This side wall closes a robot's electronics body and carries a folding camera arm. Datum: lower front outer corner; u back, h up, mm.

Space: 274 between end walls, 45 high, electronics 16 inside. M3 screws, 6.7 inward, come up at u 16/156/258 and down at u 11/32/139/216/246.

A 40 × 20 servo, centred at (94, 28), passes its nose through from inside. Its tabs take M3 screws at u 70/118, h 23/33; peak torque 2.5 N m. Outside, the arm's bearing block takes M3 at (125, 24), (125, 39), (135, 31.5), and a bracket M3 at u 79/91, h 3.5. The arm's rest is screwed on from inside with M4 at (147, 15).

Openings: 12 mm switch bush, 9 long, at (56, 27); 14 mm grommet hole at (22, 16), in 2.5 of metal; 10 mm rubber bush, for 12 of metal, at (104, 10).

Indoors; 10 yearly.

The arm loads the middle of the wall, and the rest only closes the body. I mill it from 12 mm 6061 flat bar and leave the bar whole from u 66.5 to 140.

That block holds the servo, the bearing block's screws and the long rubber bush. The servo's 2.5 N m becomes 2.5 / 0.048 = 52 N at its screws, little for M3 threads 7 mm deep. Its window is 41 × 21 mm, 0.5 mm clear all round. The bearing block's threads run through the full 12 mm, as the whole arm hangs on them.

To the front and rear, a pocket from inside leaves a 2.5 mm web. The switch's short bush and the grommet need it that thin, and the arm's rest is screwed through it. Flanges 7 mm high stay along top and bottom for the M3 screws of floor and lid.

The part in FreeCAD (millimetres):

```python
"""Right wall. x runs back, y up and z outward; the brief's datum corner lies at (-126, 110, 0)."""

import FreeCAD as App
import Part
from FreeCAD import Vector

UP, RIGHT = Vector(0, 1, 0), Vector(0, 0, 1)
THREAD_PITCH = {3: 0.5}
CLEARANCE = {4: 4.5}
BODY_X = 97
BODY_FRONT = -141
BODY_REAR = 163
WALL_Z = 110
FRAME_Z = 155
SIDE_WALL_T, END_WALL_T, WALL_WEB, WALL_FLANGE = 12, 15, 2.5, 7
ROOM_FRONT, ROOM_REAR = BODY_FRONT + END_WALL_T, BODY_REAR - END_WALL_T
LID_Y = 13
LID_SCREW_X = 90.3
SWITCH_AT = (-70, 137)
SWITCH_BUSH = 12
VIDEO_LEAD_AT = (-104, 126)
ARM_LEAD_AT = (-22, 120)
CABLE_BUSH = (8, 10, 13, 13)
WIDE_GROMMET = (12, 14, 3.5, 17)
LIFT_Y = -42
LIFT_Z = 138
LIFT_ANGLE = 4
SERVO_AXIS = 10
SERVO_CUT = (41, 21)
SERVO_SCREWS = [(SERVO_AXIS + u, v) for u in (-24, 24) for v in (-5, 5)]  # standard servo, holes 48 x 10
LIFT_BLOCK_TAIL = (56, -9.5)
LIFT_BLOCK_SCREWS = [(41, -4), (41, 11), (51, 3.5)]
REST_D, REST_U = 8, 62  # the stowed arm lies on a peg
MAST_H = 27
GUARD_Y = (-88, -57)


def plain(d, points, depth, along=-RIGHT):
    return [Part.makeCylinder(d / 2, depth, Vector(*p), along) for p in points]


def tapped(size, points, thread, along=-RIGHT):
    """Tapped holes; a thread stands at its major diameter."""
    pitch = THREAD_PITCH[size]
    return plain(size, points, thread, along) + plain(size - pitch, points, thread + 3 * pitch, along)


def panel(x0, x1, y0, y1, z0, z1, radius):
    """A plate between two heights, with round corners."""
    box = Part.makeBox(x1 - x0, y1 - y0, z1 - z0, Vector(x0, y0, z0))
    corners = [e for e in box.Edges if abs(e.Vertexes[0].Z - e.Vertexes[1].Z) > 1]
    return box.makeFillet(radius, corners)


SCREW_Z = LID_SCREW_X - BODY_X
WALL_FEET = [(y, WALL_Z, SCREW_Z) for y in (-110, 30, 132)]
LID_POINTS = [(LID_Y + 107 * k, FRAME_Z, SCREW_Z) for k in (-1, 0, 1)]
FRAME_POINTS = [(y, FRAME_Z, SCREW_Z) for y in (-115, 90)]
LIFT_SERVO_SCREWS = [(LIFT_Y + u, LIFT_Z + v, -SIDE_WALL_T) for u, v in SERVO_SCREWS]
LIFT_BLOCK_HOLES = [(LIFT_Y + u, LIFT_Z + v, 0) for u, v in LIFT_BLOCK_SCREWS]
GUARD_SCREWS = [(GUARD_Y[1] + y, WALL_Z + WALL_FLANGE / 2, 0) for y in (10, 22)]
MAST = App.Placement(Vector(LIFT_Y, LIFT_Z, 0), App.Rotation(Vector(0, 0, 1), LIFT_ANGLE))
ARM_REST = MAST.multVec(Vector(REST_U, -(MAST_H + REST_D) / 2, 0))

holes = [
    *tapped(3, WALL_FEET, WALL_FLANGE + 1, UP),
    *tapped(3, LID_POINTS + FRAME_POINTS, WALL_FLANGE + 2, -UP),
    *tapped(3, LIFT_SERVO_SCREWS, 7, RIGHT),
    *tapped(3, GUARD_SCREWS, 7),
    *tapped(3, LIFT_BLOCK_HOLES, SIDE_WALL_T),
    *plain(CLEARANCE[4], [ARM_REST], WALL_WEB),
    *plain(SWITCH_BUSH + 0.2, [(*SWITCH_AT, 0)], WALL_WEB),
    *plain(CABLE_BUSH[1], [(*ARM_LEAD_AT, 0)], SIDE_WALL_T),
    *plain(WIDE_GROMMET[1], [(*VIDEO_LEAD_AT, 0)], WALL_WEB),
]

pockets = [
    panel(u0, u1, WALL_Z + WALL_FLANGE, FRAME_Z - WALL_FLANGE, -SIDE_WALL_T, -WALL_WEB, 4.5)
    for u0, u1 in [(ROOM_FRONT + 3, LIFT_Y - 17.5), (LIFT_Y + LIFT_BLOCK_TAIL[0], ROOM_REAR - 3)]
]

servo_x = LIFT_Y + SERVO_AXIS
window = panel(servo_x - SERVO_CUT[0] / 2, servo_x + SERVO_CUT[0] / 2,
               LIFT_Z - SERVO_CUT[1] / 2, LIFT_Z + SERVO_CUT[1] / 2, -SIDE_WALL_T, 0, 3.2)

wall = Part.makeBox(ROOM_REAR - ROOM_FRONT, FRAME_Z - WALL_Z, SIDE_WALL_T, Vector(ROOM_FRONT, WALL_Z, -SIDE_WALL_T))
for tool in [*pockets, window, *holes]:
    wall = wall.cut(tool)

result = wall
Part.show(result)
```
